- Middle piece of a five-piece wedge clamp in a spacecraft module. It slides along a flange, spreads a jaw at each end and carries the spring that draws both jaws back.
- Positions in mm from the module's front (y) and the flange's underside (z = 0).
- Jaw ramps: the front one meets the flange at y = 28.4 and runs rearward with depth; the rear one meets it at y = 47.2 and runs forward. Both lean 35° from upright. The jaws are 5.4 wide with a 2.6 channel along the middle, and drop 1.9 in use.
- Draw screw: 2.5 across, 3.2 below the flange, passing through.
- Leaf spring: 0.3 thick, hub 3.4 across, hole 1.4, centred at y = 41. The jaws hold its ends with their undersides 1.3 above z = 0, and it needs 0.25 of bend at rest.
- Flange groove: 3.6 wide, 2.5 deep.
- Room below the flange: 5.7. This piece must not touch the chassis.
- Slide: 3.4 forward. Load: 1,610 N from the rear.
- 400 a year.

Two jaws push on this piece from below and it bears on the flange, so it is a solid trapezoid with a 35° ramp at each end. It is 18.1 mm long at the flange and 5.4 mm wide, like the jaws. Its 5.5 mm height keeps it clear of the chassis.

The ramps touch the jaws only beside their channels, over about 12 mm² when the jaws are 1.9 mm out. That gives about 150 MPa at full load, so 7075-T6 is strong enough. The piece is milled, nickel plated and coated with dry film for sliding. A 0.5 mm land at the flange end of each ramp avoids a sharp tip.

The bore is 2.6 mm and runs freely on the screw. On top, a stud 3.4 mm across and 1.55 mm high seats the leaf 0.25 mm above its held ends. A 1.2 mm peg places the leaf and stops 0.1 mm below the groove's roof. Each side also has a shallow sloping score.

CAD program (OpenSCAD, mm):

```openscad
// Centre wedge.

$fn = 96;

FRAME_L = 79;
LOCK_W = 5.4;
LOCK_H = 5.72;
INNER_H = 5.5;  // the pieces that ride on the screw stay clear of the chassis
RAMP = 35;  // from the upright
LAND = 0.5;
RAMP_2 = 28.4;
RAMP_3 = 47.2;
SCORE_Y = 37.8;
SCORE_SLOPE = 45;
SCORE_DEPTH = 0.15;
SCREW_DROP = 3.2;
CHANNEL_W = 2.6;
EYE_H = 2.4;
EYE_ROOF = 0.8;
STUD_Y = 41;
STUD_D = 3.4;
SPRING_PEG_D = 1.2;
SPRING_T = 0.3;
SPRING_PRELOAD = 0.25;
STUD_H = EYE_H - EYE_ROOF + SPRING_PRELOAD - SPRING_T;
RUN = tan(RAMP);
EPS = 0.01;

// A ramp from y on the flange that runs to the rear (lean 1) or front (-1), with a land at its tip.
function ramp_end(y, lean, height) = [
    [y + lean * RUN * LAND, 0],
    [y + lean * RUN * LAND, -LAND],
    [y + lean * RUN * height, -height]
];

front = ramp_end(RAMP_2, 1, INNER_H);
rear = ramp_end(RAMP_3, -1, INNER_H);

module channel() {
    translate([0, 0, -SCREW_DROP])
        rotate([-90, 0, 0])
            cylinder(d = CHANNEL_W, h = FRAME_L);
}

module stud() {
    translate([0, STUD_Y, -EPS])
        cylinder(d = STUD_D, h = STUD_H + EPS);
}

module spring_peg() {
    translate([0, STUD_Y, -EPS])
        cylinder(d = SPRING_PEG_D, h = EYE_H + EPS);
}

module scores() {
    translate([0, SCORE_Y, 0])
        rotate([SCORE_SLOPE, 0, 0])
            for (side = [-1, 1])
                translate([side * LOCK_W / 2, 0, 0])
                    cylinder(r = SCORE_DEPTH, h = 4 * LOCK_H, center = true, $fn = 4);
}

module wedge() {
    difference() {
        union() {
            rotate([90, 0, 90])
                linear_extrude(LOCK_W, center = true)
                    polygon(concat(front, [for (i = [2:-1:0]) rear[i]]));
            stud();
            spring_peg();
        }
        channel();
        scores();
    }
}

wedge();
```
